- Back of a brake pad; two per caliper, 60,000 a year.
- Datum: piston axis, x = z = 0. Wheel axis at z = -78.5.
- Hangs and slides on two 14 mm steel sleeves at x = ±42.5, z = 18.75. Their pitch may be 0.5 mm out.
- Carries a friction lining of sintered bronze, ±26.4 mm wide, z = -12 to 11.4, bonded at 830 °C. The porous lining must not meet a liquid quench.
- Pushed from behind with 8.16 kN, by a 31.7 mm cup piston or by two fingers outside x = ±17.
- The caliper's bridge is 60 mm wide. Its underside is at radius 96.5 from the wheel axis, with 4.76 mm rounds at the corners beside the plate.
- A spring presses down on its top edge near x = ±14.
- Drag 3.26 kN along x; friction may put it all on one sleeve.
- Hot, wet, salty.

With all the drag on one lug, the neck beside the bridge bends. It is about 18.7 mm deep and 3.42 mm thick, and 3,260 N at a 19.5 mm lever, with its direct pull, gives about 365 MPa. The notch raises that to perhaps 600 MPa, an estimate to be tested. Plain carbon steel leaves the furnace too soft. 42CrMo4 hardens in gas from the bonding heat and, tempered to 28 HRC, yields near 720 MPa.

One sleeve has a round 14.4 mm eye, the other a slot 1.5 mm longer. The slot is square to the line from its sleeve to the piston axis, so it takes up pitch error and both sleeves share the drag, up to 0.3 mm out: the slot gives 0.75 mm each way, but stands only 24° from upright. At 0.5 mm the plate still goes on, by the play in its holes, but one sleeve takes nearly all the drag, as reckoned for the neck.

The top edge is at z = 13, under the bridge's corner rounds, and the lugs rise outside the bridge.

Two 8 mm holes key the lining. The plate is pierced and blanked from strip, tumbled, and copper plated for the bond.

CAD program (OpenSCAD, mm):

```openscad
// Pad plate. It hangs on the sleeves by an eye and a slanted slot, which takes up
// their pitch; one lug may get all the drag, so it is hardened; the lining lies on
// z = PLATE_T. The plate is drawn flat: y here is the brief's z, and z runs through
// the thickness.

$fn = 96;

PIN_X = 42.5;  // centres of the sleeves
PIN_Z = 18.75;
SLEEVE_D = 14;
PLATE_T = 3.42;
PLATE_FOOT = -13.5;
PLATE_TOP = 13;
CREST_X = 14;
CREST_R = 15;
PLATE_X = 57;
LUG_X = 31.5;
LUG_TOP = 32;
NOTCH_Z = 3.8;  // the notch clears the round root of the fingers
EYE_D = SLEEVE_D + 0.4;
SLOT_L = 1.5;
KEY_D = 8;
KEY_XS = [-7.5, 7.5];
SLOT_ANGLE = 90 + atan(PIN_Z / PIN_X);  // square to the line from the pin to the middle of the lining
eps = 0.01;

// Corners of a symmetric outline, from those of its right half.
function both_sides(half) = concat(
    half,
    [for (i = [len(half) - 1 : -1 : 0]) if (half[i][0] != 0) [-half[i][0], half[i][1], half[i][2]]]
);

// Each corner is [x, y, radius].
PLATE_CORNERS = both_sides([
    [27.5, PLATE_FOOT, 8],
    [PLATE_X, 0, 15],
    [PLATE_X, LUG_TOP, 13],
    [LUG_X, LUG_TOP, 10],
    [LUG_X, NOTCH_Z, 5],
    [CREST_X, PLATE_TOP, CREST_R]
]);

function xy(c) = [c[0], c[1]];
function unit(v) = v / norm(v);

// Points of the arc of radius r that rounds corner p between its neighbours a and b.
function corner_arc(a, p, b, r) =
    let (
        u = unit(a - p),
        v = unit(b - p),
        half_angle = acos(u * v) / 2,
        centre = p + unit(u + v) * r / sin(half_angle),
        start = p + u * r / tan(half_angle) - centre,
        start_angle = atan2(start[1], start[0]),
        sweep = sign(cross(-u, v)) * (180 - 2 * half_angle),
        steps = ceil($fn * abs(sweep) / 360)
    )
    [for (i = [0 : steps])
        let (t = start_angle + sweep * i / steps)
        centre + r * [cos(t), sin(t)]];

module rounded_polygon(corners) {
    n = len(corners);
    polygon([
        for (i = [0 : n - 1])
            each corner_arc(
                xy(corners[(i + n - 1) % n]),
                xy(corners[i]),
                xy(corners[(i + 1) % n]),
                corners[i][2]
            )
    ]);
}

module hole(d) {
    translate([0, 0, -eps])
        cylinder(d = d, h = PLATE_T + 2 * eps);
}

module slot() {
    rotate(SLOT_ANGLE)
        hull()
            for (side = [-1, 1])
                translate([side * SLOT_L / 2, 0, 0])
                    hole(EYE_D);
}

difference() {
    linear_extrude(height = PLATE_T)
        rounded_polygon(PLATE_CORNERS);

    translate([PIN_X, PIN_Z, 0])
        slot();
    translate([-PIN_X, PIN_Z, 0])
        hole(EYE_D);
    for (x = KEY_XS)
        translate([x, 0, 0])
            hole(KEY_D);
}
```
